Liquid spilt at the mouth of a top-loading autoclave must run into a gutter round the mouth, not down into the cabinet. This part bridges the gap between the gutter and the trim above.

Measured from the chamber's axis, with z = 0 on the carrier plate:
- The gutter's wall has an outer radius of 172.5 and stands up to z = 4. The part is held by this wall alone and must come off for cleaning.
- The trim ring's lower edge is at z = 22, between radii 179.4 and 181.6; over each guide it is notched up to z = 34. Drips from it must land on the part.
- Six bronze guides stand every 60 degrees, 44 mm wide and 33 mm high, their flat fronts 175 from the axis. Pins slide out of them over z = 5 to 17; nothing may stand in their way. Drawn back, the pins still stand 2.7 mm out of the fronts.
- Surroundings: hot metal at up to 135 °C, water, culture media, ethanol.
- Quantity: 1,500 a year.

It has to grip a plain wall, come off by hand and live on metal at 135 °C. Moulded silicone does all three.

The foot is a band with an inner radius of 172.2, 0.3 mm under the wall's, but that stretch alone would hold it only while cold. Silicone grows about 0.025% per kelvin: from 20 to 135 °C the band gains about 5 mm in radius and the steel wall 0.3 mm. A plain band is then over 4 mm loose and lets spills past. Moulded to an inner radius of 164 mm it would keep 2% of stretch at 135 °C, but 40 of its section's 50 mm² would stand above the wall's edge, and their pull would tip the flare into the mouth.

So between the guides the lip straddles the wall: a leg 1.2 mm thick reaches 4 mm down inside it. The groove is 1.7 mm wide and pinches the 2 mm wall. Across so small a width silicone gains only 0.05 mm by 135 °C, so the pinch stays. The leg also stops the band from growing away from the wall; the silicone is squeezed about 2.4% along its length instead, and the flare's ends may touch the guides' sides. Spills run over the wall's edge and down the leg into the gutter. The lid's skirt comes down inside the wall with an outer radius of 168, 1.3 mm clear of the leg.

At 2.6 mm thick the foot fills the 2.5 mm between the wall and the guides, which hold it in place there when it is hot. The drawn-back pins still stand over it, so it does not lift straight off: once the leg is lifted out of the gutter, the foot has to be pulled thin and worked inward under each pin, through a gap of 2.3 mm above the wall's edge.

Above the wall the section flares outward to a radius of 183 at z = 19. That is 1.4 mm beyond the trim ring's outer face and 3 mm below its edge, so drips land on the slope and run inward to the gutter.

Six notches clear the guides. They begin at z = 4, just below the pins' path, and leave only the foot there. The leg is cut away too, because a free length of it would buckle inward when hot, against the lid's skirt. They are 45 mm wide at the bottom and 47 at the top, because their sides lean 3 degrees to let the mould part. The price is that a spill right at a guide meets no lip.

CAD program (CadQuery, mm):

```python
"""Splash lip. Astride the gutter's wall, it reaches out under the trim ring and leads spills into the gutter."""

import math

import cadquery as cq

SHUT_OFF = 3
PLATE_Z = 910
GUTTER_R = 170.5
GUTTER_T = 2
LEG_T = 1.2  # the leg inside the gutter's wall
GUTTER_TOP = 914
SPLASH_R = 183
SPLASH_TOP = 929
PIN_ANGLES = range(0, 360, 60)
GUIDE_R = 175
GUIDE_W = 44


def turned(*profile):
    return cq.Workplane("XZ").polyline(profile).close().revolve(360, (0, 0, 0), (0, 1, 0))


def splash_notches():
    """They clear the pin guides, and widen upward; below them the leg is cut away and the foot left."""
    start, end = SPLASH_TOP - PLATE_Z + 1, GUTTER_TOP - PLATE_Z
    wide = (GUIDE_W + 3) / 2
    narrow = wide - (start - end) * math.tan(math.radians(SHUT_OFF))
    notch = (
        cq.Workplane("YZ", origin=(GUIDE_R - 15, 0, 0))
        .polyline([(-narrow, end), (narrow, end), (wide, start), (-wide, start)])
        .close()
        .extrude(30)
    )
    leg = cq.Workplane("YZ", origin=(GUIDE_R - 15, 0, 0)).rect(2 * narrow, 2 * end + 1).extrude(GUTTER_R + 0.1 - GUIDE_R + 15)
    return [room.rotate((0, 0, 0), (0, 0, 1), a) for a in PIN_ANGLES for room in (notch, leg)]


inner, outer, foot, top = GUTTER_R + GUTTER_T - 0.3, GUIDE_R - 0.2, GUTTER_TOP - PLATE_Z, SPLASH_TOP - PLATE_Z
leg = GUTTER_R - LEG_T
# the groove between leg and foot is 0.3 narrower than the wall, and pinches it
lip = turned((inner, 0), (outer, 0), (outer, foot + 1), (SPLASH_R, top - 2), (SPLASH_R, top), (SPLASH_R - 1.5, top),
             (leg, foot + 1), (leg, 0), (GUTTER_R, 0), (GUTTER_R, foot), (inner, foot))
for notch in splash_notches():
    lip = lip.cut(notch)

result = lip
```
